Heights are from the top of the servo's case.
- The servo's last gear and its output shaft.
- Driver: 11 teeth, module 0.5, 20°, shift +0.4, at 11 mm centres, from 4.7 to 8.9 mm; reduction 3:1.
- Bearings: 6 x 12 x 3 mm from -3.3 mm; 6 x 13 x 3.5 mm from 11.2 mm, fitted last, from above. An O-ring of 6 mm bore sits on top of it.
- Horn: 25-tooth spline, 5.9 mm across, above the housing at 16.3 mm; M3 screw.
- Fixed stops at ±90°: radius 3.5 to 7.5 mm, height 0.9 to 4.4 mm.
- A sensor coupling, 4.6 mm with flats at 4 mm, 2.7 mm long, enters from below.
- A wheel turning from 8.9 to 10.9 mm comes within 3.5 mm of the axis.
- 3.77 N m at stall, 188 N sideways at the horn.
- The shop can't cut so fine a spline.
- 10,000 a year.

The spline decides the process. It can't be cut here, so the blank is metal injection moulded in 16MnCr5, and the mould also gives the hollows and the stop lug. The 33 gear teeth are then hobbed, the piece is case-hardened, and both bearing seats are ground.

Moulded metal wants even walls. The wheel is dished to a 1.3 mm web inside a rim of about 1.4 mm, and the shaft is hollow from below. The flatted socket there takes the coupling.

The upper seat is 6.008 mm, a press for the bearing, which slides over the 5.9 mm spline first. The lower journal is 5.996 mm and slips into its bearing. Between them a 6.6 mm collar clears the neighbouring wheel.

The lug is 2.5 mm wide and 3.5 mm deep. It meets a stop on about 13 mm², 55 MPa at stall. At the spline's root, 5.1 mm round the M3 thread, 3.77 N m gives 164 MPa of shear.

CAD program (FreeCAD, mm):

```python
"""Output gear. z = 0 is the wheel's underside, 4.6 mm above the top of the case."""

import math
import FreeCAD as App
import Part
from FreeCAD import Vector

COVER_H = 16
DRAFT = 0.5
SLOPE = math.tan(math.radians(DRAFT))
LEAD_IN = 0.3
OUTPUT_WHEEL = (0.5, 33, -0.4, 0.012, 20)  # module, count, shift, backlash, angle
OUTPUT_Z, OUTPUT_FACE = 4.6, 4
SPLINE_TEETH, SPLINE_D, SPLINE_ROOT, SPLINE_H, SPLINE_CHAMFER = 25, 5.9, 5.1, 4.4, 0.5
BOSS_CROWN = 0.3
SPLINE_Z = COVER_H + BOSS_CROWN - OUTPUT_Z
OUTPUT_H = SPLINE_Z + SPLINE_H
HORN_THREAD, HORN_DEPTH, HORN_DRILL, HORN_DRILL_DEPTH, HORN_MOUTH = 3, 5, 2.5, 6.5, 3.5
UPPER_BEARING, UPPER_BEARING_Z = (6, 13, 3.5), 11.2  # bore, outside, width, and height above the top of the case
LOWER_BEARING, LOWER_BEARING_Z = (6, 12, 3), -3.3
SEAT_D = UPPER_BEARING[0] + 0.008
JOURNAL_D = LOWER_BEARING[0] - 0.004
COLLAR_D = 6.6
RELIEF = 0.1
SEAT_LEAD = 0.45
COLLAR_TOP = UPPER_BEARING_Z - OUTPUT_Z
COLLAR_FOOT = LOWER_BEARING_Z + LOWER_BEARING[2] - OUTPUT_Z
JOURNAL_END = LOWER_BEARING_Z - OUTPUT_Z
DISH_D, WEB_T, HOLLOW_D, HOLLOW_TOP = 12, 1.3, 3.6, 3  # they keep the moulded blank's walls even
COUPLING_D = 4.6
COUPLING_FLATS = 4
COUPLING_H = 2.7
LUG_R, LUG_W, LUG_H = 7.35, 2.5, 3.5
WALL = 1.1


def tip_d(module, count, shift):
    return module * (count + 2 + 2 * shift)


def root_d(module, count, shift):
    return module * (count - 2.5 + 2 * shift)


def toothed(teeth):
    """An involute outline with one tooth on +x."""
    module, count, shift, backlash, angle = teeth
    angle = math.radians(angle)
    base = module * count / 2 * math.cos(angle)
    root, tip = root_d(module, count, shift) / 2, tip_d(module, count, shift) / 2
    thickness = math.pi / 2 + 2 * shift * math.tan(angle) - backlash / module

    def flank_point(r, turn, side):
        roll = math.acos(min(base / r, 1))
        a = turn + side * (thickness / count + math.tan(angle) - angle - math.tan(roll) + roll)
        return Vector(r * math.cos(a), r * math.sin(a), 0)

    def flank(turn, side):
        curve = Part.BSplineCurve()
        curve.interpolate([flank_point(r, turn, side) for r in radii])
        if foot < base:
            return [Part.makeLine(flank_point(foot, turn, side), flank_point(base, turn, side)), curve.toShape()]
        return [curve.toShape()]

    foot = root + module / 4
    start, pitch, edges = max(base, foot), math.tau / count, []
    radii = [start + (tip - start) * (k / 4) ** 1.5 for k in range(5)]
    for turn in (k * pitch for k in range(count)):
        edges += flank(turn, -1)
        edges.append(Part.Arc(flank_point(tip, turn, -1), flank_point(tip, turn, 0), flank_point(tip, turn, 1)).toShape())
        edges += flank(turn, 1)[::-1]
        edges.append(Part.Arc(flank_point(foot, turn, 1), flank_point(root, turn + pitch / 2, 0), flank_point(foot, turn + pitch, -1)).toShape())
    return Part.Face(Part.Wire(edges))


def serrated(z):
    """The horn spline's outline at height z: straight flanks, with a land of a sixth of the pitch at tip and root."""
    corners = ((-1, SPLINE_D), (1, SPLINE_D), (5, SPLINE_ROOT), (7, SPLINE_ROOT))
    points = []
    for k in range(SPLINE_TEETH):
        for twelfths, size in corners:
            a = (k + twelfths / 12) * math.tau / SPLINE_TEETH
            points.append(Vector(size / 2 * math.cos(a), size / 2 * math.sin(a), z))
    return Part.Face(Part.makePolygon(points + points[:1]))


def turned(points):
    """A half section (radius, z) revolved about z."""
    section = [Vector(r, 0, z) for r, z in points]
    face = Part.Face(Part.makePolygon(section + section[:1]))
    return face.revolve(Vector(0, 0, 0), Vector(0, 0, 1), 360)


def spline_chamfer():
    inner, size = SPLINE_D / 2 - SPLINE_CHAMFER, 2 * SPLINE_CHAMFER
    return turned([(inner, OUTPUT_H), (inner + size, OUTPUT_H - size), (inner + size, OUTPUT_H)])


def output_body():
    """Shaft and web: below, the coupling's socket; above, a cone that leads bearing and ring onto the seat."""
    socket, floor, collar, journal, seat = COUPLING_D / 2, JOURNAL_END + COUPLING_H, COLLAR_D / 2, JOURNAL_D / 2, SEAT_D / 2
    return turned([(0, HOLLOW_TOP), (HOLLOW_D / 2 + (floor - HOLLOW_TOP) * SLOPE, HOLLOW_TOP), (HOLLOW_D / 2, floor), (socket, floor), (socket, JOURNAL_END),
                   (journal - LEAD_IN, JOURNAL_END), (journal, JOURNAL_END + LEAD_IN), (journal, COLLAR_FOOT), (collar - 0.05, COLLAR_FOOT), (collar, 0),
                   (DISH_D / 2, 0), (DISH_D / 2, WEB_T), (collar, WEB_T), (collar - 0.05, COLLAR_TOP), (seat, COLLAR_TOP),
                   (seat, SPLINE_Z - SEAT_LEAD), (SPLINE_ROOT / 2 - RELIEF, SPLINE_Z + RELIEF), (0, SPLINE_Z + RELIEF)])


def socket_flats():
    """The two flats that key the coupling in its socket."""
    flats = Part.makeCylinder(COUPLING_D / 2 + RELIEF, COUPLING_H, Vector(0, 0, JOURNAL_END))
    return flats.cut(Part.makeBox(COUPLING_FLATS, COLLAR_D, COUPLING_H + 2, Vector(-COUPLING_FLATS / 2, -COLLAR_D / 2, JOURNAL_END - 1)))


def stop_lug():
    """A rib under the wheel, along the case's long axis at neutral."""
    def outline(z, inset):
        inner, r, w = COLLAR_D / 2 - WALL + inset, LUG_R - inset, LUG_W / 2 - inset
        x = math.sqrt(r ** 2 - w ** 2)
        a, b, c, d = Vector(inner, -w, z), Vector(x, -w, z), Vector(x, w, z), Vector(inner, w, z)
        return Part.Wire([Part.makeLine(a, b), Part.Arc(b, Vector(r, 0, z), c).toShape(), Part.makeLine(c, d), Part.makeLine(d, a)])

    return Part.makeLoft([outline(0, 0), outline(-LUG_H, LUG_H * SLOPE)], True, True)


def dish():
    """The wheel's hollow, which is open upward."""
    return turned([(0, 0), (DISH_D / 2 - RELIEF, 0), (DISH_D / 2 - RELIEF, WEB_T), (DISH_D / 2, OUTPUT_FACE), (0, OUTPUT_FACE)])


spline = serrated(SPLINE_Z - SEAT_LEAD).extrude(Vector(0, 0, SPLINE_H + SEAT_LEAD)).cut(spline_chamfer())
# Dished wheel, shaft with both bearing seats, the coupling's flats and the stop lug
wheel = toothed(OUTPUT_WHEEL).extrude(Vector(0, 0, OUTPUT_FACE)).cut(dish())
gear = output_body().fuse(spline).fuse(wheel).fuse(socket_flats()).fuse(stop_lug()).removeSplitter()
# Thread of the horn screw
top, down = Vector(0, 0, OUTPUT_H), Vector(0, 0, -1)
gear = gear.cut(Part.makeCylinder(HORN_THREAD / 2, HORN_DEPTH, top, down))
gear = gear.cut(Part.makeCone(HORN_MOUTH / 2, 0, HORN_MOUTH / 2, top, down))
gear = gear.cut(Part.makeCylinder(HORN_DRILL / 2, HORN_DRILL_DEPTH, top, down))

result = gear.removeSplitter()
Part.show(result)
```
